Datum: output axis, underside of the wheel; third gear toward −x; z up; mm.
- Job: a steering servo's output. It carries the horn's hub and turns the position sensor.
- Third gear: PA6-GF30 pinion, 8 teeth, module 0.6, 25°, shift +0.2, at x −9.33, z 0 to 4.3; ratio 2.875. Above it, to z 6.45, a wheel of 6.52 radius.
- Bearings: bore 3.9 in the deck, z −3.95 to −0.09, in a boss 6.2 across; bush of 5.0 bore, z 6.85 to 9.35.
- Stops on the deck: faces at ±67° from +x, radius 2.3 to 7.7, z −2.95 to −0.45. Travel ±52°.
- Sensor shaft: 2.0 with a flat at 1.5, tip at z 2.05; no backlash allowed.
- Hub: sits above z 9.55, held by a 2 mm thread-forming screw whose tip reaches z 6.66.
- Cover walls at y ±7.6.
- 0.22 N m for moments, 0.38 in a blow. 100,000 a year.

Wheel, shaft and stop could be three pieces, but every joint would add play between horn and sensor. I mould them as one, in glass-filled PBT, which also suits the nylon pinion.

The ratio asks for 23 teeth, 14.8 across, which just fits between the walls. They are 3.85 tall for strength, and a recess leaves a 1.9 web inside them.

A 3.8 spigot runs in the deck and a 4.92 journal in the bush. The collar under the bush is only a half one, because a full one would strike the third gear's wheel.

Fifteen serrations, 4.8 across and 2 long, take the hub. Over their 4.1 root, less the screw's pilot, 0.38 N m gives 380 / 13 = 29 MPa in shear.

A lug spanning ±15° under the wheel meets the deck's stops at 52°. Three crush ribs in the sensor's socket take out its play.

The gear turns only 104°, so many of its teeth never mesh. I cut a flat across three of these and gate there.

The part in CadQuery (millimetres):

```python
"""Output gear."""

import math
import cadquery as cq

DRAFT = 0.6  # of a moulded wall, where no other is given
INNER_R = 0.35  # inside corners of the mouldings
LEAD_IN = 0.3  # chamfer of bores and spigots
CASE_H = 29
ROOF = 1.0
CEILING = CASE_H - ROOF
STAGES = [(0.3, 8, 42), (0.3, 11, 41), (0.4, 8, 31), (0.6, 8, 23)]
FORMS = [(20, 0.4), (20, 0.3), (25, 0.2), (25, 0.2)]  # pressure angle and the pinion's shift: stout teeth in the slow stages
BACKLASH = [0.18, 0.18, 0.13, 0.1]  # taken off each wheel's teeth, in modules
END_PLAY = 0.18
WHEEL_GAP = 0.45  # between wheels that overlap: more than their end play and tilt together
FIRST_Z = 18.45
FIRST_FACE = 0.8
SECOND_Z, SECOND_FACE = FIRST_Z + FIRST_FACE + WHEEL_GAP, 1.0
THIRD_Z = SECOND_Z + SECOND_FACE + WHEEL_GAP
OUTPUT_Z, OUTPUT_FACE = THIRD_Z, 3.85
OUTPUT_WEB, OUTPUT_RECESS_D = 1.9, 9.4
GATE_FLAT = 6.7  # from the axis, across three teeth that never mesh, so that what is left of the gate clears the cover
SPIGOT_D, SPIGOT_L, THRUST_COLLAR_D = 3.8, 3.0, 7.2
BUSH_BORE = 5
JOURNAL_PLAY = 0.08
SPLINE_TEETH = 15
SPLINE_D = 4.8
SPLINE_ROOT_D = 4.1
SPLINE_Z = 30.7
SPLINE_L = 2.0
LUG_IN, LUG_OUT, LUG_H, LUG_HALF_ANGLE = 3.6, 5.8, 2.4, 15
POT_SHAFT_D = 2
POT_SHAFT_FLAT = 1.5
POT_SOCKET_L = 7
CRUSH_RIB_D, CRUSH_RIB_L, CRUSH = 0.6, 3.5, 0.1
SAVER_SCREW_PILOT = 1.7
SAVER_PILOT_L = 5.8


def drafted(d, z0, z1, angle=DRAFT, across=None):
    """A round from z0 to z1, up or down, narrowing by the draft angle as it goes; across gives it a flat on its +x side."""
    narrowing = abs(z1 - z0) * math.tan(math.radians(angle))
    body = (
        cq.Workplane("XZ")
        .polyline([(0, z0), (d / 2, z0), (d / 2 - narrowing, z1), (0, z1)])
        .close()
        .revolve(360, (0, 0, 0), (0, 1, 0))
    )
    if across is not None:
        x = across - d / 2
        body = body.intersect(
            cq.Workplane("XZ")
            .polyline([(-d, z0), (x, z0), (x - narrowing, z1), (-d, z1)])
            .close()
            .extrude(d, both=True)
        )
    return body


def lead_in(d, z, way, size=LEAD_IN):
    """The chamfer at the mouth of a bore that runs from z up (way 1) or down (way -1)."""
    return drafted(d + 2 * size, z, z + way * (size + 0.1), 45)


def polar(r, degrees):
    return r * math.cos(math.radians(degrees)), r * math.sin(math.radians(degrees))


def tip_radius(module, teeth, shift):
    return module * (teeth / 2 + 1 + shift)


def involute(module, teeth, pressure_angle, shift, backlash, first):
    """A spur gear's outline, with the middle of a tooth at the angle first."""
    alpha = math.radians(pressure_angle)
    base = module * teeth / 2 * math.cos(alpha)
    tip = tip_radius(module, teeth, shift)
    root = tip - 2.25 * module
    foot = root + 0.25 * module  # where the round root begins
    start = max(base, foot)

    def half(r):
        roll = math.acos(min(base / r, 1))
        thick = (math.pi / 2 + 2 * shift * math.tan(alpha) - backlash) / teeth
        return math.degrees(thick + math.tan(alpha) - alpha - math.tan(roll) + roll)

    middle = (start + tip) / 2
    outline = cq.Workplane("XY").moveTo(*polar(foot, first - half(start)))
    for k in range(teeth):
        a = first + 360 * k / teeth
        if start > foot:
            outline = outline.lineTo(*polar(start, a - half(start)))
        outline = (
            outline.threePointArc(polar(middle, a - half(middle)), polar(tip, a - half(tip)))
            .lineTo(*polar(tip, a + half(tip)))
            .threePointArc(polar(middle, a + half(middle)), polar(start, a + half(start)))
        )
        if start > foot:
            outline = outline.lineTo(*polar(foot, a + half(start)))
        outline = outline.threePointArc(polar(root, a + 180 / teeth), polar(foot, a + 360 / teeth - half(start)))
    return outline.close()


def wheel(stage, toward):
    """A stage's wheel, with a tooth toward its pinion."""
    (module, _, teeth), (pressure_angle, shift) = STAGES[stage], FORMS[stage]
    return involute(module, teeth, pressure_angle, -shift, BACKLASH[stage], toward)


def serration():
    step = 360 / SPLINE_TEETH
    tooth = [(SPLINE_ROOT_D, -0.38), (SPLINE_D, -0.14), (SPLINE_D, 0.14), (SPLINE_ROOT_D, 0.38)]
    return [polar(d / 2, (k + part) * step) for k in range(SPLINE_TEETH) for d, part in tooth]


shoulder, spline = CEILING - END_PLAY / 2 - OUTPUT_Z, SPLINE_Z - OUTPUT_Z
top = spline + SPLINE_L

gate = cq.Workplane("XY", origin=(0, GATE_FLAT, -1)).box(
    2 * GATE_FLAT, GATE_FLAT, OUTPUT_FACE + 2, centered=(True, False, False)
)
recess = drafted(OUTPUT_RECESS_D, OUTPUT_FACE, OUTPUT_WEB, 1).faces("<Z").edges().fillet(INNER_R)
gear = wheel(3, 180).extrude(OUTPUT_FACE).cut(gate).cut(recess)

# The collar that bears on the bush is a half one, so that it passes the third gear
half_collar = drafted(THRUST_COLLAR_D, OUTPUT_WEB, shoulder, across=THRUST_COLLAR_D / 2)
collar = half_collar.rotate((0, 0, 0), (0, 0, 1), 180).union(drafted(BUSH_BORE + 0.2, OUTPUT_WEB, shoulder))
gear = gear.union(collar).union(drafted(BUSH_BORE - JOURNAL_PLAY, shoulder, spline, 0))

# Splines, their tips chamfered at the upper end
splines = (
    cq.Workplane("XY", origin=(0, 0, spline))
    .polyline(serration())
    .close()
    .extrude(SPLINE_L)
    .intersect(drafted(SPLINE_D - 2 * LEAD_IN + 2 * SPLINE_L, spline, top, 45))
)
gear = gear.union(splines)

spigot = drafted(SPIGOT_D, 0, -SPIGOT_L).faces("<Z").edges().chamfer(LEAD_IN)
gear = gear.union(spigot)

# Stop lug, toward +x at neutral
lug = (
    cq.Workplane("XY")
    .polyline([polar(r, side * LUG_HALF_ANGLE) for r, side in ((LUG_IN, -1), (LUG_OUT, -1), (LUG_OUT, 1), (LUG_IN, 1))])
    .close()
    .extrude(-LUG_H)
)
gear = gear.union(lug)

# Socket for the potentiometer's shaft, pilot for the hub's screw
socket_end = POT_SOCKET_L - SPIGOT_L
gear = gear.cut(drafted(POT_SHAFT_D + 0.2, -SPIGOT_L, socket_end, 0.5, across=POT_SHAFT_FLAT + 0.2))
gear = gear.cut(lead_in(POT_SHAFT_D + 0.1, -SPIGOT_L, 1))

# Three crush ribs, two of them on the flat, take up the socket's play
back = POT_SHAFT_D / 2 + CRUSH_RIB_D / 2 - CRUSH
flat = back + POT_SHAFT_FLAT - POT_SHAFT_D
rib_r = CRUSH_RIB_D / 2
rib = (
    cq.Workplane("XZ")
    .lineTo(rib_r, 0)
    .lineTo(rib_r, -CRUSH_RIB_L)
    .threePointArc(
        (rib_r * math.cos(math.pi / 4), -CRUSH_RIB_L - rib_r * math.sin(math.pi / 4)),
        (0, -CRUSH_RIB_L - rib_r),
    )
    .close()
    .revolve(360, (0, 0, 0), (0, 1, 0))
)
for x, y in ((-back, 0), (flat, -POT_SHAFT_D / 4), (flat, POT_SHAFT_D / 4)):
    gear = gear.union(rib.translate((x, y, socket_end)))

gear = gear.cut(drafted(SAVER_SCREW_PILOT + 0.05, top, top - SAVER_PILOT_L))
gear = gear.cut(lead_in(SAVER_SCREW_PILOT + 0.05, top, -1))

result = gear
```
